Between a mower's top shell and its moving bumper the nose needs a closing band that also holds two lamp lenses. From the ground under the drive axle (x rear, y right, z up), the shell's edge at z 158 follows the corners (-351, ±173), (-424.5, ±125.4) and (-446.6, 0), rounded by 205, 56 and 560 mm. Toward the rear the shell's flanks come down outside, behind a front edge that slopes from x -301 at z 158 to x -283 at z 119, so keep 3 mm inside that line there. A strip on the outside of each flank, from z 148.5 to 156.5 and 4.2 mm thick, reaches forward to x -305; stay clear of it too. The bumper's top, at z 123, moves 10 mm back underneath. A camera housing 86 mm wide sits in the middle, from z 131 up. The lenses are 44 × 3.9 mm, centred at y ±88, z 151.6, and face forward. The chassis offers 3.5 mm screw bosses at (-300, ±148) and (-394, ±113), ending at z 127.5; its edge lies 15 mm inside the line. Sun and hosing, hand loads only. 20,000 a year.

Sun decides the material: ASA keeps its colour without paint. One moulding runs round the nose from flank to flank, 2.6 mm thick in its lower wall.

It starts at z 124.5, so the bumper slides under it with 1.5 mm to spare, and ends just under the shell. The upper part stands up to 2 mm outside the shell's line and holds the lamp windows. Below a ledge at z 146 the wall steps back to 8 mm inside the line, still clear of the chassis, and carries 116 small upright ribs.

The camera housing's gap is open at the top. A 6 mm strip stays below it and keeps the two halves in one piece. Toward the ends the upper part is cut away, so only the set-back wall passes inside the shell's flanks.

Four inner tabs, 3 mm thick, lie under the chassis bosses and are screwed from below. Both lamp windows run straight forward, so one slide in the tool forms the pair.

The model, in CadQuery:

```python
"""Nose band."""

import math
import cadquery as cq

WALL = 3.0
DRAFT = math.tan(math.radians(1))
CLEAR = 3.9
NOSE = [(-351, 173, 205), (-424.5, 125.4, 56), (-446.6, 0, 560)]
SHELL_Z = 158
STRIP_X = (-305, -211)
STRIP_Z = 152.5
STRIP_H = 8
BAND_Z, BAND_LEDGE, BAND_IN, BAND_END, BAND_RIBS = 124.5, 146, 8, -276, 116
BAND_SCREWS = [(-300, 148), (-394, 113)]
LAMP_Y, LAMP_Z, LAMP_H = (66, 110), 151.6, 3.9
BROW_Y, BROW_NOTCH = range(51, 112, 10), (6, 155)  # the notches over the lamps: width and foot
POD = [(40, 131, 5), (43, 160, 8), (32, 174, 6)]


def both(half):
    """A whole outline from its half at y >= 0."""
    return [*half, *((x, -y, r) for x, y, r in reversed(half) if y)]


def pairs(points):
    """Each place, and its twin on the left side."""
    return [(x, side * y) for x, y in points for side in (1, -1)]


def oblong(length, width, at=(0, 0)):
    return [(at[0] + i * length / 2, at[1] + j * width / 2, 0) for i, j in ((1, -1), (1, 1), (-1, 1), (-1, -1))]


def nose(rear):
    """The nose's outline, closed square at x = rear."""
    return both([(rear, NOSE[0][1], 0), *NOSE])


def moved(corners, inset):
    """An anticlockwise outline with every side moved inward."""
    points, out = [cq.Vector(x, y, 0) for x, y, _ in corners], []
    for k, (_, _, r) in enumerate(corners):
        a, b = (points[k] - points[k - 1]).normalized(), (points[(k + 1) % len(points)] - points[k]).normalized()
        p = points[k] + cq.Vector(-a.y - b.y, a.x + b.x, 0) * (inset / (1 + a.dot(b)))
        out.append((p.x, p.y, r and max(r - math.copysign(1, a.cross(b).z) * inset, 0.4)))
    return out


def contour(corners, inset=0.0, z=0.0, plane="XY"):
    """The wire of an outline with its corners rounded, at a height over the plane."""
    corners = moved(corners, inset)
    points, arcs = [cq.Vector(x, y, 0) for x, y, _ in corners], []
    for k, (_, _, r) in enumerate(corners):
        p = points[k]
        a, b = (p - points[k - 1]).normalized(), (points[(k + 1) % len(points)] - p).normalized()
        half = a.getAngle(b) / 2
        if r:
            reach = r * math.tan(half)
            arcs.append((p - a * reach, p + (b - a).normalized() * (r * (1 / math.cos(half) - 1)), p + b * reach))
        else:
            arcs.append((p, None, p))
    last = arcs[-1][2]
    outline = cq.Workplane(plane).workplane(offset=z).moveTo(last.x, last.y)
    for start, middle, end in arcs:
        outline = outline.lineTo(start.x, start.y)
        if middle is not None:
            outline = outline.threePointArc(middle, end)
    return outline.close()


def stack(corners, *levels, plane="XY"):
    """The drafted solid through an outline's sections, one at each (height, inset)."""
    return cq.Solid.makeLoft([contour(corners, inset, z, plane).val() for z, inset in levels], True)


def peg(at, tip, root, d, draft=DRAFT / 2):
    """A round boss, d across at its tip, that widens toward its root."""
    height = abs(root - tip)
    way = math.copysign(1, root - tip)
    return cq.Solid.makeCone(d / 2, d / 2 + height * draft, height, cq.Vector(at[0], at[1], tip), cq.Vector(0, 0, way))


def web(a, b, tip, root, t, draft=0.55 * DRAFT):
    """A drafted rib from a to b, t thick at its root."""
    a, b = cq.Vector(a[0], a[1], 0), cq.Vector(b[0], b[1], 0)
    at = cq.Plane((a + b) * 0.5, b - a, cq.Vector(0, 0, 1))
    return stack(oblong((b - a).Length, t), (root, 0), (tip, abs(root - tip) * draft), plane=at)


def stations(inset, end, count):
    """Evenly spaced places, each with x along the nose's outline and y inward, on the part of it that lies ahead of x = end."""
    outline = contour(nose(end + inset), inset)
    path = cq.Wire.assembleEdges(outline.edges("not >X").vals())
    turn = 1 if path.tangentAt(0.5).y < 0 else -1
    return [cq.Plane(path.positionAt(t), path.tangentAt(t) * turn, cq.Vector(0, 0, 1)) for t in (k / (count - 1) for k in range(count))]


def band_cuts():
    """The room for the camera pod, and the step under the shell's side panels and strips."""
    strip = STRIP_Z - STRIP_H / 2 - 0.3
    end = [(BAND_END, 110), (-100, 110), (-100, 190), (STRIP_X[0] - 1, 190), (STRIP_X[0] - 0.3, strip), (-297.1, strip), (-294.7, BAND_LEDGE - 3), (BAND_END - 2, BAND_LEDGE - 3)]
    return [
        stack(oblong(60, 2 * POD[1][0] + 1, (-440, 0)), (POD[0][1] - 0.5, 2.2), (SHELL_Z + 1, -0.3)),
        cq.Workplane("XZ").polyline(end).close().extrude(200, both=True).val(),
    ]


def lamp_windows():
    return [stack(oblong(LAMP_Y[1] - LAMP_Y[0] + 0.1, LAMP_H + 0.1, (side * sum(LAMP_Y) / 2, LAMP_Z)), (-410, 0), (-470, -0.6), plane="YZ") for side in (1, -1)]


plan = nose(-200)
ribs = [stack(oblong(2.8, 4, (0, 0.2)), (BAND_LEDGE + 1, 0), (BAND_Z + 0.6, 0.45), plane=plane) for plane in stations(BAND_IN - 0.4, BAND_END - 6, BAND_RIBS)]
tabs = [web(p, (p[0] - 24 * (p[0] < -350), p[1] * 1.2), BAND_Z + WALL, BAND_Z, 13).fuse(peg(p, BAND_Z + WALL, BAND_Z, 14)).clean() for p in pairs(BAND_SCREWS)]
width, foot = BROW_NOTCH
notches = [stack(oblong(60, width, (-430, side * y)), (foot, 0.1), (SHELL_Z, -0.1)).cut(stack(plan, (foot - 1, -2.2), (SHELL_Z + 1, 1))) for y in BROW_Y for side in (1, -1)]
room = stack(plan, (BAND_Z - 1, BAND_IN + 2.6), (BAND_LEDGE + 2.8, BAND_IN + 2), (BAND_LEDGE + 3.2, 1.9), (SHELL_Z + 1, 1.6)).cut(*tabs)
holes = cq.Workplane("XY", origin=(0, 0, BAND_Z)).pushPoints(pairs(BAND_SCREWS)).circle(CLEAR / 2).extrude(WALL)

band = cq.Workplane(obj=stack(plan, (BAND_Z, BAND_IN), (BAND_LEDGE, BAND_IN - 0.6), (BAND_LEDGE + 0.6, -2), (SHELL_Z - 0.4, -0.6)))
result = (
    band.union(cq.Workplane().newObject(ribs))
    .cut(cq.Workplane().newObject([room]))
    .cut(cq.Workplane().newObject(band_cuts()))
    .cut(cq.Workplane().newObject([*lamp_windows(), *notches]))
    .cut(holes)
)
```
